- Links the roll joint of a drone's gimbal to its tilt joint, which carries the camera.
- Datum: the point where the two axes cross at 90°.
- Roll joint: its turning face looks at the datum from 76 mm behind. Three M2.5 threads on a 24 mm circle, an 8 mm spindle that stands 4 mm proud, and two 2 mm pins 8.8 mm above and below the axis, 2.2 mm proud.
- Tilt joint: its fixed face looks away from the datum, 34 mm to the side. Three M2.5 threads on a 30 mm circle. A cable socket on its back needs a way through near the middle.
- The camera sweeps a radius of 60 mm about the tilt axis, and its flank is 26 mm to the side.
- It weighs about 0.3 kg and may see 12 g on landing, in any roll position.

Two faces at right angles call for an L: one strip with one bend, laser-cut from 4 mm 5052. This alloy takes the 4 mm inner radius without cracking. The piece is tumbled and anodised after bending.

When the camera is rolled on its side, the strip bends across its thickness. 35 N at 74 mm on a section of 14 x 4 mm gives 2,600 N mm / 37 mm³ = 70 MPa, about a third of the yield. With the camera level, the short leg twists instead and is loaded about as much.

The short leg's inner face is 72 mm from the tilt axis, 12 mm outside the camera's sweep. The long leg runs 8 mm beside the camera's flank.

Each end widens to a round pad. The 33 mm pad has an 8.2 mm hole that centres on the spindle. With two pins and three screws to match, it can be fixed one way only. The 39 mm pad has a 20 mm window for the cable socket.

The part in build123d (millimetres):

```python
"""Roll yoke. x runs forward along the roll axis, y along the tilt axis; the origin is 17 mm behind the point where the two cross."""

import math
from build123d import *

def polar(r, angle):
    return r * math.cos(math.radians(angle)), r * math.sin(math.radians(angle))


def ring_of(pcd, count, start=0):
    return [polar(pcd / 2, start + 360 * k / count) for k in range(count)]


CLEAR = {2: 2.4, 2.5: 2.9, 3: 3.4, 4: 4.5, 5: 5.5}
PAN, ROLL, TILT = 42, -67, 90
PAN_HUB_TURN, TILT_CUP_TURN = -90, -120
GIMBAL_Y, GIMBAL_Z, PAN_FACE, ROLL_FACE, TILT_X, TILT_FACE = -31, 125, 76, -59, 17, -10
YOKE_T = 4
YOKE_W = 14
YOKE_BEND = 4
JOINT_L = 24
HUB_PCD = 30
CUP_PCD = 24
STOP_PIN = (2, 8)
STOP_PINS = (90, 270)
TOOTH_W = 4
STOP_ANGLE = 20
STOP_R = (TOOTH_W + STOP_PIN[0]) / 2 / math.sin(math.radians(STOP_ANGLE))
STOP_PLACES = [polar(STOP_R, angle) for angle in STOP_PINS]
HUB_WINDOW = 20
TOP = (Align.CENTER, Align.CENTER, Align.MAX)
FLIP = Rot(180, 0, 0)
PAN_FRAME = Pos(0, GIMBAL_Y, GIMBAL_Z) * Rot(0, 0, PAN - 90)  # x along the roll axis
ROLL_FRAME = PAN_FRAME * Rot(ROLL, 0, 0)
TILT_FRAME = ROLL_FRAME * Pos(TILT_X, 0, 0) * Rot(0, TILT, 0)  # x along the lens
JOINT_FRAMES = [
    Pos(0, GIMBAL_Y, GIMBAL_Z + PAN_FACE + JOINT_L) * Rot(0, 0, PAN_HUB_TURN) * FLIP,
    PAN_FRAME * Plane((ROLL_FACE - JOINT_L, 0, 0), (0, 0, -1), (1, 0, 0)).location,
    ROLL_FRAME * Plane((TILT_X, TILT_FACE - JOINT_L, 0), (1, 0, 0), (0, 1, 0)).location,
]
CUP_FRAMES = [
    PAN_FRAME * Pos(0, 0, PAN_FACE + JOINT_L) * FLIP,
    ROLL_FRAME * Plane((ROLL_FACE - JOINT_L, 0, 0), (0, 1, 0), (1, 0, 0)).location,
    TILT_FRAME * Plane((0, TILT_FACE - JOINT_L, 0), (1, 0, 0), (0, 1, 0)).location * Rot(0, 0, TILT_CUP_TURN),
]


def strip(points, thickness, bend, plane):
    """Side view of a bent strip, from the corners of its centre line and the inner radius."""
    with BuildSketch(plane) as s:
        with BuildLine() as line:
            FilletPolyline(*points, radius=bend + thickness / 2)
        trace(line.edges(), thickness)
    return s.sketch


CUP_PAD, HUB_PAD, SPINDLE_HOLE = CUP_PCD + 9, HUB_PCD + 9, 8.2
CUP_PAD_HOLES = [(SPINDLE_HOLE, [(0, 0)]), (CLEAR[2.5], ring_of(CUP_PCD, 3) + STOP_PLACES)]
HUB_PAD_HOLES = [(HUB_WINDOW, [(0, 0)]), (CLEAR[2.5], ring_of(HUB_PCD, 3))]
ROLL_SIDE = TILT_FACE - JOINT_L - YOKE_T / 2
ROLL_YOKE = [(ROLL_FACE + YOKE_T / 2, 0), (ROLL_FACE + YOKE_T / 2, ROLL_SIDE), (TILT_X, ROLL_SIDE)]
points = ROLL_YOKE
plane = Plane.XY
frame = ROLL_FRAME
n = 1

pads = [(CUP_FRAMES[n] * Pos(0, 0, JOINT_L + YOKE_T), CUP_PAD, CUP_PAD_HOLES), (JOINT_FRAMES[n + 1], HUB_PAD, HUB_PAD_HOLES)]
with BuildPart() as p:
    extrude(strip(points, YOKE_T, YOKE_BEND, plane), YOKE_W / 2, both=True)
    for pad, d, holes in pads:
        with Locations(frame.inverse() * pad):
            Cylinder(d / 2, YOKE_T, align=TOP)
            for size, places in holes:
                with Locations(*places):
                    Hole(size / 2, YOKE_T)

result = p.part
```
